In the elbow of a welding arm the leads to the wrist must come apart, or a drive belt they run through could not be changed. A carrier is needed for their couplers. Datum: the forearm's roll axis; (y, z) in mm. Seen from behind, y runs to the left and z up.

- Two pads in the housing, facing backward, with M4 threads at (±44, 8).
- The carrier goes in from behind, between side walls 100 apart and past cover bosses of 9.5 diameter at (±47, 30) and (±47, −24).
- A motor's underside lies 47 above the axis.
- It carries two couplers, each 14 × 11 and 26 long when mated, with an M4 ear, and two cable clips with M4 screws.
- A 9.5 bundle arrives at (33, −18). A 7.9 bundle leaves near y = 0, about 12 below the axis.
- Only the rear can be reached with a tool.
- Load: the leads' own pull. 300 a year.

The load is slight, so a flat 2 mm steel sheet, cut by laser, is enough; nothing needs a bend.

The blank is 97 mm wide and reaches from z = −6 to 40. Its lower edge lets both bundles pass beneath, and its top stays 7 mm under the motor. The upper corners are cut away from (48.5, 15) to (22, 40). With square corners the plate would catch on the cover's bosses on its way in; as cut it clears them by about 5 mm.

Two plain 4.5 mm holes take the screws into the pads. The clips and couplers use four clinch nuts, pressed into reamed 5.4 mm holes, because nobody can hold a loose nut on the far side. The clip holes lie low, at z of about 1, and the coupler holes at 28. So the leads are gripped before they reach the couplers, and a tug does not load the contacts. Zinc plating protects the sheet.

CAD program (OpenSCAD, mm):

```openscad
/* Coupler plate. Its x and y are the brief's y and z, from the same axis; its z points forward.
z = 0 is the rear face, which carries clips and couplers; the front face, z = 2, lies on the pads and takes the clinch nuts. */

$fn = 96;

PLATE_T = 2;
COUPLER_PAD_AT = [[-44, 8], [44, 8]];
MID_CLIP = [9.5, 13];
SMALL_CLIP = [7.9, 13];
COUPLER_PLATE = [[48.5, -6], [48.5, 15], [22, 40]];
ELBOW_ENTRY = [33, -18];
ELBOW_RETURN = [-37.5, -12];
ELBOW_CLIP_Z = 1.5;
ELBOW_CLIP_Y = -18.5;
COUPLER = [14, 11, 13];
COUPLER_AT = [[4, 38], [-8, 18]];  // power, encoder
COUPLER_EAR = [-10, 10];           // power, encoder
CLEAR_M4 = 4.5;
EPS = 0.5;

CLINCH_NUT_D = 5.4;
ELBOW_CLIP_AT = [
    [ELBOW_ENTRY[0] - MID_CLIP[1], ELBOW_CLIP_Z],
    [ELBOW_CLIP_Y, ELBOW_RETURN[1] + SMALL_CLIP[1]]
];
COUPLER_SCREWS = [
    for (i = [0, 1]) [COUPLER_AT[i][0] + COUPLER[2] / 2, COUPLER_AT[i][1] + COUPLER_EAR[i]]
];

// Completes a list of corners that is symmetric about x = 0.
function mirrored(half) = concat(
    half,
    [for (i = [len(half) - 1 : -1 : 0]) [-half[i][0], half[i][1]]]
);

// A convex polygon with corners of radius r.
module figure(corners, r) {
    offset(r = r) offset(delta = -r) polygon(corners);
}

module discs(d, at) {
    for (a = at) translate(a) circle(d = d);
}

module coupler_flat() {
    difference() {
        figure(mirrored(COUPLER_PLATE), 3);
        discs(CLEAR_M4, COUPLER_PAD_AT);
    }
}

difference() {
    linear_extrude(PLATE_T) coupler_flat();
    translate([0, 0, -EPS])
        linear_extrude(PLATE_T + 2 * EPS)
            discs(CLINCH_NUT_D, concat(ELBOW_CLIP_AT, COUPLER_SCREWS));
}
```
